Floor and walls of a boat's sliding litter basket. Datum: centreline, stop face, groove floor; x port, y aft, z down, in mm.
- Rails: grooves 4 high, 16 deep, faces 388 apart.
- Stops at x ±178 to ±188, z 27 to 135, meet it at y 0.
- 4 mm pins at (±207, 498): port locks it home, starboard stops it 240 out.
- Holes across both walls, at (y, z): flap hinge M4 (26, 165), bail M4 (241.5, 13), bail stop M4 (246.5, 42), tie rod M4 (346.5, 23), handle M6 (500, 51).
- End screen: 4 mm rivets at y 412, z 23, 91, 159.
- Spring seat: 4 mm peg in the floor at (10.6, 41).
- The shut flap leans on its front, at z 53.
- Keels reach z 187; stay above them.
- 5 kg wet litter; lifted by the bail with 65 N. Water at z 100, salt too. Ten yearly.

A single folded sheet gives floor, walls and sliding rims without a seam. It is 5052 aluminium, 1.5 mm thick, which bends well and resists harbour water; it is laser cut, folded and anodised.

The section is 382 mm wide and 180 mm deep, with rims out to 418 mm. They run 15 mm into the grooves, and 1.5 mm of sheet in 4 mm of height leaves room for grit. The floor ends at the screen, but walls and rims run on aft to the handle and the pins.

The port rim has a 7 mm notch for the locking pin. The starboard rim is narrowed aft of a shoulder, which meets its pin after 240 mm. At the front a tab folds inwards from each wall: its front face meets the boat's stop, and its top edge holds the shut flap.

Drain slots, 82 x 8 mm, cover floor and walls, and are left out near fixings. The bail also levers against its stops, so a pivot hole can carry more than its share of the 65 N. Even 100 N on one hole would press the sheet with only about 17 MPa.

The part in build123d (millimetres):

```python
"""Basket pan. Here z points up, and the brief's datum lies at y = -42, z = 293."""

import math
from build123d import *

SIDES = (-1, 1)  # starboard, port
UPWARD = (Align.CENTER, Align.CENTER, Align.MIN)
CLEAR = {2.5: 2.9, 3: 3.4, 4: 4.5, 5: 5.5, 6: 6.6}
DECK_Z = 332
DECK_T = 4
SHEER_Z = DECK_Z - DECK_T
MOUTH_HALF, MOUTH_Y = 178, -42  # the inner edge and the aft face of the boat's stops
BEAM_H = 20
SHEET_T, SHEET_R = 1.5, 1.5
RAIL_TOP = SHEER_Z - BEAM_H
GROOVE_W = 4
GROOVE_UNDER = 11
PLUNGER_X, PLUNGER_Y, PLUNGER_NOTCH = 207, 456, 7  # the pins' place, and the width of the lock's notch
PLUNGER_PIN = 4
PAN_HALF, PAN_FRONT, PAN_BACK, PAN_Z = 191, MOUTH_Y + 4, 387, SHEER_Z - 214
PAN_Y = (PAN_FRONT + PAN_BACK) / 2
RIM_HALF, RIM_BACK, RIM_Z, RIM_TAIL = 209, 470, RAIL_TOP - GROOVE_UNDER - GROOVE_W, 50  # the rims run on past the screen, to the plungers
TAB_Z = (SHEER_Z - 122, SHEER_Z - 88)  # a tab on each wall meets the boat's stop, and holds the shut flap
SLOT, SLOT_PITCH, SLOT_LAND = (82, 8), (89, 12.5), 7  # a slot is left out where it would come nearer to a fixing
SCREEN_Y = PAN_BACK - 2
SCREEN_RIVETS, RIVET_HOLE = [(SCREEN_Y - 15, z) for z in (PAN_Z + 20, PAN_Z + 88, PAN_Z + 156)], 4.2
HANDLE_EDGE = 12
HANDLE_AT = (RIM_BACK - HANDLE_EDGE, SHEER_Z - 86)
ROD_D = 8
BASKET_OUT = 240
BAIL_D = 12
BAIL_AT = (PAN_Y + 25, SHEER_Z - 48)
BAIL_SPACER = (4.3, 6, BAIL_D + 1)
BAIL_UP, BAIL_LEVER = 82, 28  # degrees from folded to the stops, which are spacers like the pivots, so far down the tails
BAIL_STOP = tuple(Vector(*BAIL_AT) + Vector(-BAIL_LEVER, -(BAIL_D + BAIL_SPACER[1]) / 2).rotate(Axis.Z, BAIL_UP))[:2]
STRUT = (BAIL_AT[0] + 105, BAIL_AT[1] - (BAIL_D + ROD_D) / 2)  # it braces the walls and carries the folded bail, far aft, so that nothing crosses the mouth
HINGE = (MOUTH_Y + 26, PAN_Z + 14)
FLAP_T = 2
FLAP_OFFSET = 12
FLAP_STOP = Vector(HINGE[0] - MOUTH_Y - SHEET_T, TAB_Z[1] - HINGE[1])  # from the hinge forward and up to a tab's edge
FLAP_LEAN = round(math.degrees(math.atan2(FLAP_STOP.X, FLAP_STOP.Y) - math.asin(FLAP_OFFSET / FLAP_STOP.length)), 2)  # shut, it leans forward
SPRING_WIRE = 1
SPRING_R = 6.75
SPRING_COILS = 12
SPRING_PITCH = 1.4
SPRING_LEGS = (22, 40)  # in the seat's groove, and on the flap's back
SPRING_SPLAY = math.degrees(math.asin((FLAP_OFFSET - FLAP_T - SPRING_WIRE / 2) / math.hypot(SPRING_R, SPRING_LEGS[1])) - math.atan(SPRING_R / SPRING_LEGS[1]))
SPRING_WRAP = round(360 * SPRING_COILS + 90 - FLAP_LEAN - SPRING_SPLAY, 1)
SPRING_W = SPRING_PITCH * SPRING_WRAP / 360
SEAT_X, SEAT_PEG, SEAT_PEG_Y = SPRING_W / 2 + 2, 4, 15  # the spring seat's peg: its x, its diameter, and how far aft of the hinge it stands


def pegs(places, d, z0, z1, mode=Mode.ADD, plane=Plane.XY):
    """Round bosses, or holes, square to the plane, from z0 to z1."""
    with Locations(*[plane * Pos(u, v, min(z0, z1)) for u, v in places]):
        Cylinder(d / 2, abs(z1 - z0), align=UPWARD, mode=mode)


def holes(places, d, z0, z1, plane=Plane.XY):
    pegs(places, d, z0, z1, Mode.SUBTRACT, plane)


def bent(plane, path, t, r):
    """The section of a strip of thickness t whose middle follows the path, with an inside radius r at each bend."""
    points = [Vector(*p) for p in path]
    ways = [(b - a).normalized() for a, b in zip(points, points[1:])]
    normals = [Vector(-w.Y, w.X) for w in ways]
    mitres = [normals[0], *((a + b) / (1 + a.dot(b)) for a, b in zip(normals, normals[1:])), normals[-1]]
    faces = {s: [p + m * (s * t / 2) for p, m in zip(points, mitres)] for s in (1, -1)}
    with BuildSketch() as section:
        Polygon(*faces[-1], *faces[1][::-1], align=None)
        for k in range(1, len(points) - 1):
            inside = 1 if ways[k - 1].cross(ways[k]).Z > 0 else -1
            fillet(section.vertices().sort_by_distance(faces[inside][k])[0], r)
            fillet(section.vertices().sort_by_distance(faces[-inside][k])[0], r + t)
    return plane * section.sketch


def slots(plane, centre, columns, rows, fixings=()):
    """A field of drain slots, which keeps clear of the fixings."""
    spots = [Vector(*centre) + place.position for place in GridLocations(*SLOT_PITCH, columns, rows).local_locations]
    clear = lambda spot: all(abs(spot.X - u) > SLOT[0] / 2 + SLOT_LAND or abs(spot.Y - v) > SLOT[1] / 2 + SLOT_LAND for u, v in fixings)
    with BuildSketch(plane) as field:
        with Locations(*filter(clear, spots)):
            SlotOverall(*SLOT)
    return field.sketch


ACROSS = Plane.YZ  # its points are (y, z), and it faces port
ASTERN = Plane.XZ  # its points are (x, z), and it faces forward
AFT = (0, 1, 0)
SEAT_HOLE = (SEAT_X, HINGE[0] + SEAT_PEG_Y)

wall, rim, bilge, tab = PAN_HALF - SHEET_T / 2, RIM_Z + SHEET_T / 2, PAN_Z + SHEET_T / 2, MOUTH_Y + SHEET_T / 2
narrow, shoulder = PLUNGER_X - PLUNGER_PIN / 2 - 1, PLUNGER_Y - PLUNGER_PIN / 2 - BASKET_OUT
side, tail = [(wall, bilge), (wall, rim), (RIM_HALF, rim)], HANDLE_AT[1] - HANDLE_EDGE
with BuildPart() as pan:
    extrude(bent(ASTERN.offset(-PAN_FRONT), [*[(-x, z) for x, z in side[::-1]], *side], SHEET_T, SHEET_R), amount=RIM_BACK - PAN_FRONT, dir=AFT)
    with BuildSketch(ACROSS):
        Polygon((PAN_BACK, PAN_Z - 1), (RIM_BACK, PAN_Z - 1), (RIM_BACK, tail), (HANDLE_AT[0] - HANDLE_EDGE, tail), (PAN_BACK, RIM_Z - RIM_TAIL), align=None)
    extrude(amount=PAN_HALF + 1, both=True, mode=Mode.SUBTRACT)
    fillet(pan.edges().filter_by(Axis.X).group_by(Axis.Y)[-1].group_by(Axis.Z)[0], HANDLE_EDGE)
    for s in SIDES:
        path = [(s * wall, PAN_FRONT + 1), (s * wall, tab), (s * MOUTH_HALF, tab)]
        extrude(bent(Plane.XY.offset(TAB_Z[0]), path, SHEET_T, SHEET_R), amount=TAB_Z[1] - TAB_Z[0], dir=(0, 0, 1))
    with BuildSketch(Plane.XY.offset(RIM_Z)):  # both rims have a lead-in; the port one has the lock's notch, the starboard one the out-stop's shoulder
        Polygon((RIM_HALF - 7, PAN_FRONT), (RIM_HALF, PAN_FRONT), (RIM_HALF, PAN_FRONT + 16), align=None)
        mirror(about=Plane.YZ)
        with Locations((RIM_HALF, PLUNGER_Y)):
            RectangleRounded(2 * (RIM_HALF - narrow), PLUNGER_NOTCH, 1)
        with Locations((-RIM_HALF, RIM_BACK)):
            RectangleRounded(2 * (RIM_HALF - narrow), 2 * (RIM_BACK - shoulder), 1)
    extrude(amount=SHEET_T, mode=Mode.SUBTRACT)
    fillet([e for e in pan.edges().filter_by(Axis.Z).group_by(Axis.Y)[-1] if e.center().Z > RIM_Z], 4)
    extrude(slots(Plane.XY.offset(PAN_Z), (0, PAN_Y + 8), 4, 31, [SEAT_HOLE]), amount=SHEET_T, mode=Mode.SUBTRACT)
    holes([SEAT_HOLE], CLEAR[SEAT_PEG], PAN_Z, PAN_Z + SHEET_T)
    extrude(slots(ACROSS, (PAN_Y + 4, PAN_Z + 80), 4, 11, [BAIL_STOP]), amount=PAN_HALF + 1, both=True, mode=Mode.SUBTRACT)
    holes([HINGE, STRUT, BAIL_AT, BAIL_STOP], CLEAR[4], -PAN_HALF - 1, PAN_HALF + 1, ACROSS)
    holes([HANDLE_AT], CLEAR[6], -PAN_HALF - 1, PAN_HALF + 1, ACROSS)
    holes(SCREEN_RIVETS, RIVET_HOLE, -PAN_HALF - 1, PAN_HALF + 1, ACROSS)

result = pan.part
```
